This plate is one cheek of a pendulum that hangs on a 12 mm shaft in an ROV's dry hull. From the shaft, x down and y rearward in mm, it holds a 14 mm bush at (0, 0); a gear motor's 12 mm boss at (0, 38.5), with M3 screws at (±13.4, 37.75) and (±13.4, 53.25); 6.98 mm spacer pilots at (-8, 80) and (26, 84); an 18 mm grommet at (9, 78); a 0.29 kg weight on M5 screws at radius 97, 4° and 26° from x; and a 0.28 kg battery, 80 mm wide, tied along -50° from radius 33 to 100. At 95° of swing either way it meets a 12 mm round buffer at radius 100, with up to 3.5 N m. A cable loop needs a tie point 31 mm above the shaft at y 46, about 31 mm outboard of the plate. The window's inside is at radius 114.5. We need 600 a year.

Nearly everything here is a hole in one plane, so I cut the plate from 3 mm 5052 sheet by laser and bend it once. One cut then sets the motor's distance from the shaft, and with it the gear mesh. The laser holds about 0.1 mm, which is too coarse for the bush's press fit and for the spacer pilots' 0.02 mm of play, so these three holes are cut 0.3 mm small and reamed to 14 H7 and 7 H7. A reamer follows the hole it finds, and 0.1 mm between the two cheeks' hole spacings would keep the second spacer out. So both cheeks are reamed together before bending, clamped inner face to inner face, and stay a pair.

The rim is at radius 105, which leaves 9.5 mm to the window. The two stop edges lie 6 mm off the radial lines at 85° to either side of x. That is half the buffer's width, so the buffer's flank meets each edge squarely. The force there is only 3.5 N m / 0.1 m = 35 N.

The cable's tie point is a tab 20 mm wide, bent outward from the top edge with a 3 mm inside radius and slotted 8 x 3 mm. Four slots take the battery's ties. A front edge that ran straight from the stop edge to the corner at (-16, -14) would leave the slot at (0, -63) 1.4 mm outside the plate, so the outline has a further corner between them, at (-9, -65); that leaves 6 mm of sheet beside the slot. Small countersinks on the inner face lead the spacer pilots in, since both spacers must enter at once. Two large openings, one of them behind the battery, complete the outline.

The model, in build123d:

```python
"""Port frame plate."""

import math
from build123d import *

FRAME_Z, FRAME_T, FRAME_R, BUSH_D = 19, 3, 105, 14  # the plate's inner face lies 19 outboard of the pendulum's middle, where z is 0
FRAME_OUT = FRAME_Z + FRAME_T
PITCH_STOP = 95
BUFFER_D = 12
SPACER_PILOT_D = 7
SPACER_SINK_D = 7.6
SPACER_SPOTS = [(-8, 80), (26, 84)]
WIRE_HOLE_D, WIRE_HOLE = 18, (9, 78)  # the port side's plugs pass one by one
MODULE = 1
PITCH_WHEEL_TEETH = 60
PITCH_PINION_TEETH = 17
PITCH_CENTRES = MODULE * (PITCH_WHEEL_TEETH + PITCH_PINION_TEETH) / 2
GEARBOX_OFFSET = 7
GEARBOX_SCREW_R = 15.5
PACK_ANGLE = -50
CELL_D = 26.6
PACK_TIE_RS = (48, 76)
TIE_W = 4.8
TIE_T = 1.2
WEIGHT_ANGLE = 15
WEIGHT_SCREW_R = 97
WEIGHT_SCREW_ANGLE = 11
SHELF_TOP = 31
SHELF_Z = 59
SHELF_Y1 = 56
TAB_Y0 = 36
LOOP_Y = 46
CLEAR = {2.5: 2.9, 3: 3.4, 4: 4.5, 5: 5.5, 6: 6.6, 8: 8.5}


def sin(angle):
    return math.sin(math.radians(angle))


def cos(angle):
    return math.cos(math.radians(angle))


def polar(r, angle, centre=(0, 0)):
    return (centre[0] + r * cos(angle), centre[1] + r * sin(angle))


def outline(*corners):
    """A face in XY through corners (x, y) or (x, y, corner radius)."""
    with BuildSketch() as sketch:
        turn = sum(a[0] * b[1] - a[1] * b[0] for a, b in zip(corners, corners[1:] + corners[:1]))
        Polygon(*[c[:2] for c in (corners if turn > 0 else corners[::-1])], align=None)
        for corner in corners:
            if len(corner) > 2:
                fillet(sketch.vertices().sort_by_distance((*corner[:2], 0))[0], corner[2])
    return sketch.sketch


def strip(start, heading, t, *legs):
    """The edge view of bent sheet, along its middle: a leg is a length, or a bend (angle to the left, inside radius)."""
    at, faces = Location((*start, 0), heading), []
    for leg in legs:
        if isinstance(leg, tuple):
            r = math.copysign(leg[1] + t / 2, leg[0])
            axis = Axis((0, r, 0), (0, 0, r))
            faces.append(at * Face.revolve(Edge.make_line((0, -t / 2), (0, t / 2)), abs(leg[0]), axis))
            at = at * Pos(0, r) * Rot(0, 0, leg[0]) * Pos(0, -r)
        else:
            faces.append(at * Pos(leg / 2, 0) * Face.make_rect(leg, t))
            at = at * Pos(leg, 0)
    return Sketch() + [f if f.normal_at().Z > 0 else -f for f in faces]


def ahead(y):
    """The XZ plane at y; it extrudes toward the nose."""
    return Plane.XZ.offset(-y)


GEARBOX_SCREWS = [polar(GEARBOX_SCREW_R, a, (0, PITCH_CENTRES + GEARBOX_OFFSET)) for a in (-30, 30, 150, 210)]
PACK = Rot(0, 0, PACK_ANGLE)
WEIGHT_SCREWS = [polar(WEIGHT_SCREW_R, a) for a in (-WEIGHT_SCREW_ANGLE, WEIGHT_SCREW_ANGLE)]


def frame_holes():
    """What both frame plates have: the seats of bush and spacers, wire and screw holes, tie slots and a window behind the pack."""
    with BuildSketch() as holes:
        Circle(BUSH_D / 2)
        with Locations(WIRE_HOLE):
            Circle(WIRE_HOLE_D / 2)
        with Locations(*SPACER_SPOTS):
            Circle(SPACER_PILOT_D / 2)
        with Locations(Rot(0, 0, WEIGHT_ANGLE)), Locations(*WEIGHT_SCREWS):
            Circle(CLEAR[5] / 2)
        with Locations(PACK):
            with Locations(*[(r, 0) for r in PACK_TIE_RS]), GridLocations(0, 3 * CELL_D + TIE_T, 1, 2):
                SlotOverall(TIE_W + 3, 3)
            with Locations((sum(PACK_TIE_RS) / 2, 0)):
                RectangleRounded(14, 64, 5)
    return holes.sketch


def pilot_lead_ins(face):
    """The countersinks that lead the spacers' pilots into a frame plate."""
    return [Pos(spot) * face * Pos(0, 0, FRAME_Z) * Solid.make_cone(SPACER_SINK_D / 2, 0, SPACER_SINK_D / 2) for spot in SPACER_SPOTS]


def shelf_bend(y0, y1, way):
    """The flange that is bent outward from a frame plate's top edge."""
    edge = strip((2 * FRAME_T - SHELF_TOP, way * (FRAME_Z + FRAME_T / 2)), 180, FRAME_T, (-way * 90, FRAME_T), SHELF_Z - FRAME_OUT - FRAME_T)
    with BuildPart() as shelf:
        extrude(ahead(y1) * edge, y1 - y0)
        with BuildSketch(Plane.YZ):  # the hull's cable loop is tied here
            with Locations((LOOP_Y, way * (SHELF_Z - 6))):
                SlotOverall(8, 3)
        extrude(amount=-SHELF_TOP, mode=Mode.SUBTRACT)
    return shelf.part


OVER = Rot(180, 0, 0)
FACES = [Location(), OVER]  # port and starboard face of the pendulum

top, stop = 2 * FRAME_T - SHELF_TOP, 180 - PITCH_STOP

def stop_face(r, way):
    return polar(BUFFER_D / 2, way * (stop - 90), polar(r, way * stop))

with BuildPart() as plate:
    with BuildSketch(Plane.XY.offset(FRAME_Z)):
        add(outline(stop_face(110, -1), (*stop_face(88, -1), 5), (-9, -65, 5),  # goes round the tie slot at (0, -63)
                    (-16, -14, 10), (-16, TAB_Y0, 2), (top, TAB_Y0), (top, SHELF_Y1), (-19, SHELF_Y1, 2),
                    (-14, 88, 6), (*stop_face(91, 1), 2), stop_face(110, 1), (110, 110), (110, -110)))
        Circle(FRAME_R, mode=Mode.INTERSECT)
        add(frame_holes(), mode=Mode.SUBTRACT)
        with Locations((0, PITCH_CENTRES)):
            Circle(6.1, mode=Mode.SUBTRACT)
        with Locations(*GEARBOX_SCREWS):
            Circle(CLEAR[3] / 2, mode=Mode.SUBTRACT)
        with Locations((48, 32)):
            RectangleRounded(40, 56, 12, mode=Mode.SUBTRACT)
    extrude(amount=FRAME_T)
    add(pilot_lead_ins(FACES[0]), mode=Mode.SUBTRACT)
    add(shelf_bend(TAB_Y0, SHELF_Y1, 1))

result = plate.part
```
